Under the travelling column of a gear hobbing machine, a bracket joins the column to the ball nut that drives it. Datum: the screw's axis, and the face on which the nut's flange seats.

- Nut: body 125 across, reaching 118 beyond the flange seat. Eight M12 screws on a 145 circle, 15 and 45 degrees above and below the horizontal on both sides.
- Column: flat underside 253 above the axis, can be tapped M20 from below.
- Way cover: its end plate lies 120 from the flange seat and is pulled along by two M8 screws, 100 to each side and 193 above the axis.
- Thrust: 64 kN rated, 160 kN at the drive's peak, both ways.
- Room: a trough 800 wide, its floor 160 below the axis.
- Six a year, for two-shift work in way oil.

The nut hangs 253 below the column, so the thrust bends whatever joins them. At six a year a casting isn't worth a pattern; I mill the bracket from a block of C45 and blacken it.

A stem 210 wide and 120 long holds the nut in a 125 bore. Its weakest section is where it meets the foot, 163 above the axis: 64,000 x 163 / (210 x 120² / 6) = 21 MPa, and 52 MPa at the peak, far below C45's yield of some 275 MPa. A 20 mm radius eases that corner. The stem ends 95 below the axis, 65 above the trough's floor.

The foot is 400 wide and 90 thick. Its four M20 screws sit 160 to each side, outside the stem, where a key reaches them from below. Their rows lie 30 and 90 from the edge, so 64 kN x 253 mm pulls about 81 kN on each far screw, and the 160 kN peak 202 kN. Only grade 12.9 bears that, with a proof load of 238 kN.

Screws alone would let the foot slip at the peak: four tightened to 200 kN each grip with about 0.15 x 800 = 120 kN, 40 too little. So two 20 mm dowels pin it to the column, 160 to each side and midway between the rows. Their holes run through the foot, bored 19.7 and reamed to 20 together with the column once the nut runs freely on its screw. I ask the column's designer for solid iron there, to take them 30 deep. Hardened pins 80 long, tapped at the lower end to pull them by, go in from below. They bear even the whole peak, at 160,000 / (2 x 314) = 255 MPa in shear.

Two 9 mm holes run through the foot for the cover's screws.

The model, in CadQuery:

```python
"""X nut bracket."""

import math
import cadquery as cq

PITCH = {4: 0.7, 5: 0.8, 6: 1, 8: 1.25, 10: 1.5, 12: 1.75, 16: 2, 20: 2.5, 24: 3, 30: 3.5}
CLEAR = {4: 4.5, 5: 5.5, 6: 6.6, 8: 9, 10: 11, 12: 13.5, 16: 17.5, 20: 22, 24: 26, 30: 33}  # ISO 273
BALL_NUT = {80: (125, 143, 165, 25, 130, 145, 12), 50: (75, 95, 110, 16, 85, 93, 10)}  # body, length, flange, its thickness, flats, circle, screw
SCREW_HEIGHT = 160
WAY_Z = 950
TROUGH_Z = 540
LINER_T = 3
NUT_BRACKET_L = 120
NUT_BRACKET_H = LINER_T - (TROUGH_Z + SCREW_HEIGHT - WAY_Z)


def nut_screws(d):
    """Centres of the ball nut's flange screws."""
    radius = BALL_NUT[d][5] / 2
    return [
        (radius * math.cos(math.radians(angle)), radius * math.sin(math.radians(angle)))
        for angle in (15, 45, 135, 165, 195, 225, 315, 345)
    ]


under = NUT_BRACKET_H - 90
nut_bracket_outline = [
    (-200, NUT_BRACKET_H), (-200, under), (-105, under), (-105, -95),
    (105, -95), (105, under), (200, under), (200, NUT_BRACKET_H),
]

bracket = (
    cq.Workplane("XY")
    .polyline(nut_bracket_outline)
    .close()
    .extrude(NUT_BRACKET_L)
)
bracket = bracket.edges("|Z").edges("<Y").fillet(50)
bracket = (
    bracket.edges("|Z")
    .edges(cq.selectors.BoxSelector((-106, under - 1, -1), (106, under + 1, NUT_BRACKET_L + 1)))
    .fillet(20)
)

# Ball nut body
nut_bore = cq.Workplane("XY").circle(BALL_NUT[80][0] / 2).extrude(NUT_BRACKET_L)

# Threads for M12 x 45 screws through the nut's flange, cut two pitches past their tips
nut_threads = (
    cq.Workplane("XY")
    .pushPoints(nut_screws(80))
    .circle(12 / 2)
    .extrude(45 + 2 * PITCH[12] - BALL_NUT[80][3])
)

# Clearance holes for the bracket's M20 screws
bracket_holes = (
    cq.Workplane("XZ", origin=(0, under, NUT_BRACKET_L / 2))
    .rarray(320, 60, 2, 2)
    .circle(CLEAR[20] / 2)
    .extrude(-90)
)

# Holes for 20 mm dowels midway between the screws' rows, reamed to this size together with the column
dowel_holes = (
    cq.Workplane("XZ", origin=(0, under, NUT_BRACKET_L / 2))
    .pushPoints([(-160, 0), (160, 0)])
    .circle(20 / 2)
    .extrude(-90)
)

# Clearance holes for the M8 screws that pull the cover
cover_pull_holes = (
    cq.Workplane("XY")
    .pushPoints([(-100, NUT_BRACKET_H - 60), (100, NUT_BRACKET_H - 60)])
    .circle(CLEAR[8] / 2)
    .extrude(NUT_BRACKET_L)
)

result = bracket.cut(nut_bore).cut(nut_threads).cut(bracket_holes).cut(dowel_holes).cut(cover_pull_holes)
```
